The carbon arm of our folding drone sits in a plastic socket and is held there by two M3 x 8 countersunk screws, from above and below, 45 mm from the tube's end. Carbon won't take a thread, so they need something inside to screw into.

The tube is 30 mm outside and 26 mm inside. The screw tips end 9.5 mm from its axis. A braided cable about 10 mm across is drawn through afterwards and shifts whenever the arm folds, so nothing may chafe it. At full thrust the tube carries 38 N m of bending here; the socket takes that, but the screws mustn't crush the wall. The piece must stay put when the screws are out. It gets wet, next to carbon. Quantity: 30,000 a year, one per arm.

Two loose nuts would be hard to place 45 mm down a tube, and would press on two small spots. One ring takes both screws and backs the wall all round.

Its outside is 25.9 mm, which centres it in the 26 mm bore and leaves a thin film for the adhesive that keeps it in place. The bore is 17 mm, so the wall is 4.45 mm. Screws that are exactly 8 mm long hold in 3.45 mm of it, nearly seven turns of M3, and end 1 mm short of the bore. They would end flush with a 19 mm bore, but an M3 x 8 may be up to 0.29 mm longer, and its head may sit up to 0.25 mm deeper in the countersink. Its tip would then stand out into that bore by as much as 0.54 mm and chafe the cable. With 17 mm, even such a screw ends over 0.4 mm inside the wall, and the cable still has ample room. Both mouths flare to 23 mm, so that the cable slides over a slope and not an edge. The length is 16 mm.

A ring of constant section is sawn from slightly thicker extruded 6063-T6 tube, turned to 25.9 mm outside, then bored, countersunk, drilled and tapped in a jig. The outside can't stay as extruded: such tube varies by 0.2 mm or more either way, and the ring has only 0.1 mm of play in the carbon tube. Tumbling takes off the burrs, and anodising keeps the aluminium from corroding against the carbon.

CAD program (FreeCAD, mm):

```python
"""Tube nut. A ring that centres itself in the carbon tube and bears its wall. Even the longest screws end inside its wall, and the lead slides through its flared bore.

It is bonded in on a mandrel, whose ball catch takes one of its threads and whose shoulder stops on the tube's end."""

import FreeCAD as App
import Part
from FreeCAD import Vector

TUBE_NUT = (25.9, 17, 23, 16)  # diameter, bore, countersunk mouths, length


def turned(profile):
    """A (radius, height) profile revolved about the X axis."""
    points = [Vector(height, radius, 0) for radius, height in profile]
    face = Part.Face(Part.makePolygon([*points, points[0]]))
    return face.revolve(Vector(0, 0, 0), Vector(1, 0, 0), 360)


r, bore, mouth, half = (size / 2 for size in TUBE_NUT)
throat = half - (mouth - bore)
ring_nut = turned([(bore, -throat), (mouth, -half), (r, -half), (r, half), (mouth, half), (bore, throat)])
ring_nut = ring_nut.cut(Part.makeCylinder(3 / 2, 2 * r + 2, Vector(0, 0, -r - 1)))  # M3

result = ring_nut
Part.show(result)
```
